A live brass rod in a welding torch has to be held firmly inside a brass jacket without touching it. The rod is 17.08 mm across for 85 mm, measured from the front of its 20 mm collar, and goes on beyond that at 12 mm across. The jacket has a 20 mm bore and an outside of 26 mm, and reaches from 3 to 82 mm on the same scale. Rod, jacket and this part slide together into a 26 mm holder bore. The voltage is about 100 V. Heat from the arc runs up the rod and should pass into the jacket, and the front end faces hot gas and spatter. The rod is pushed in from the collar's end and must not creep forward. The torch cable's end is screwed into its rear, and two set screws in the holder lock that end. The need is 300 a year.

Heat rules out most plastics. PTFE stands about 260 °C, insulates well, and spatter hardly sticks to it. It is turned from bar.

The sleeve is pressed on both sides: a 17 mm bore on the 17.08 mm rod, and a 20.08 mm outside in the 20 mm jacket. Freshly pressed, this holds the rod without a screw and leaves no air gap to block heat. But PTFE creeps under pressure, and faster when hot, so the grip slackens in service. A thin gap may then open in the cold torch; it closes again as the sleeve warms, since PTFE swells far more than brass. From then on the flange keeps the rod from moving forward, and the locked cable end keeps it from moving back. The wall is 1.5 mm. Over the jacket's 79 mm it resists heat by ln(20/17) / (2π x 0.25 x 0.079) = 1.3 K/W, so 50 W would cost about 65 K.

At the rear a flange 3 mm thick and 25.8 mm across lies between the rod's collar and the jacket. It stops the rod from moving forward and still slides into the holder. At the front the sleeve stands 3 mm out of the jacket, so that a film of spatter has further to bridge.

The part in build123d (millimetres):

```python
"""Insulator. Z runs forward along the rod, and the front of the rod's collar lies at Z = 208."""

import math
from build123d import *

DRILL_POINT = 0.18  # height of a 140 degree point, per diameter
HOLDER_BORE = 26
SLEEVE_FROM = 208
JACKET_FROM = 211
SLEEVE_TO = 293
SLEEVE_BORE = 17
JACKET_BORE = 20
NECK_PRESS = 0.08
SLEEVE_D = HOLDER_BORE - 0.2


def stepped(outside, inside=(), edge=0.4):
    """Section of a turned piece from steps (diameter, from, to), outside and inside, with every outer corner chamfered."""
    points = [(d / 2, z) for d, *ends in outside for z in ends]
    points += [(d / 2, z) for d, *ends in inside[::-1] for z in ends[::-1]] or [(0, outside[-1][2]), (0, outside[0][1])]
    section = []
    for a, b, c in zip(points[-1:] + points[:-1], points, points[1:] + points[:1]):
        back, on = (Vector(*a) - Vector(*b)).normalized(), (Vector(*c) - Vector(*b)).normalized()
        section += [(b[0] + w.X * edge, b[1] + w.Y * edge) for w in (back, on)] if b[0] and on.cross(back).Z > 0.5 else [b]
    return section


SLEEVE_SECTION = stepped([(SLEEVE_D, SLEEVE_FROM, JACKET_FROM), (JACKET_BORE + NECK_PRESS, JACKET_FROM, SLEEVE_TO)], [(SLEEVE_BORE, SLEEVE_FROM, SLEEVE_TO)])


def corners(points):
    """Start, middle and end of each corner of a closed outline (u, v) or (u, v, radius); a sharp corner is one point."""
    out = []
    for before, corner, after in zip(points[-1:] + points[:-1], points, points[1:] + points[:1]):
        here = Vector(*corner[:2])
        if len(corner) < 3 or not corner[2]:
            out.append([here])
            continue
        back, on = (Vector(*before[:2]) - here).normalized(), (Vector(*after[:2]) - here).normalized()
        half = math.acos(back.dot(on)) / 2
        leg, rise = corner[2] / math.tan(half), corner[2] / math.sin(half) - corner[2]
        out.append([here + back * leg, here + (back + on).normalized() * rise, here + on * leg])
    return out


def outline(points, plane=Plane.XY):
    """A sketch of lines and corner radii on a plane."""
    rim, edges = corners(list(points)), []
    for corner, after in zip(rim, rim[1:] + rim[:1]):
        if len(corner) == 3:
            edges.append(Edge.make_three_point_arc(*corner))
        if (after[0] - corner[-1]).length > 1e-6:
            edges.append(Edge.make_line(corner[-1], after[0]))
    return plane * Face(Wire(edges))


def slab(points, plane, height, draft=0, edge=0):
    """An outline drawn out along its plane's normal (against it, if negative), with draft and a radius round the far face."""
    face, way = outline(points, plane), plane.z_dir * math.copysign(1, height)
    if face.normal_at().dot(way) < 0:
        face = outline(points[::-1], plane)
    with BuildPart(mode=Mode.PRIVATE) as piece:
        extrude(face, abs(height), dir=way)
        if draft:
            sides = [f for f in piece.faces() if abs(f.normal_at().dot(way)) < 0.5]
            add(piece.solid().draft(sides, Plane(plane.origin, z_dir=way), draft), mode=Mode.REPLACE)
        if edge:
            fillet(piece.faces().sort_by(Axis((0, 0, 0), way))[-1].edges(), edge)
    return piece.solid()


def turned(profile, plane=Plane.XY):
    """A profile (radius, height) revolved about a plane's normal."""
    return plane * Solid.revolve(outline(profile, Plane.XZ), 360, Axis.Z)


def cut(*solids):
    add(list(solids), mode=Mode.SUBTRACT)


def drill(*patterns):
    """Cuts patterns of holes. A tapped hole is drawn at its major diameter, over the core hole and the drill's point."""
    for holes in patterns:
        r, profile = holes.d / 2, [(0, holes.above)]
        if holes.counter:
            profile += [(holes.counter[0] / 2, holes.above), (holes.counter[0] / 2, -holes.counter[1]), (r, -holes.counter[1])]
        elif holes.sink:
            profile += [(holes.sink / 2, holes.above), (holes.sink / 2, 0), (r, r - holes.sink / 2)]
        else:
            profile.append((r, holes.above))
        if holes.through:
            profile += [(r, -holes.depth - 0.5), (0, -holes.depth - 0.5)]
        else:
            profile += [(r, -holes.depth), (holes.core / 2, -holes.depth)] * (holes.core < holes.d)
            profile += [(holes.core / 2, -holes.drilled), (0, -holes.drilled - holes.core * DRILL_POINT)]
        cut(*(turned(profile, holes.plane * Pos(*spot)) for spot in holes.spots))


def mill_out(*pockets):
    cut(*(slab(p.points, p.plane.offset(-p.depth), p.depth + p.above) for p in pockets))


def make_round(section, *patterns, pockets=()):
    with BuildPart() as piece:
        revolve(outline(section, Plane.XZ), Axis.Z)
        drill(*patterns)
        for pocket in pockets:
            mill_out(pocket)
    return piece.part


result = make_round(SLEEVE_SECTION)
```
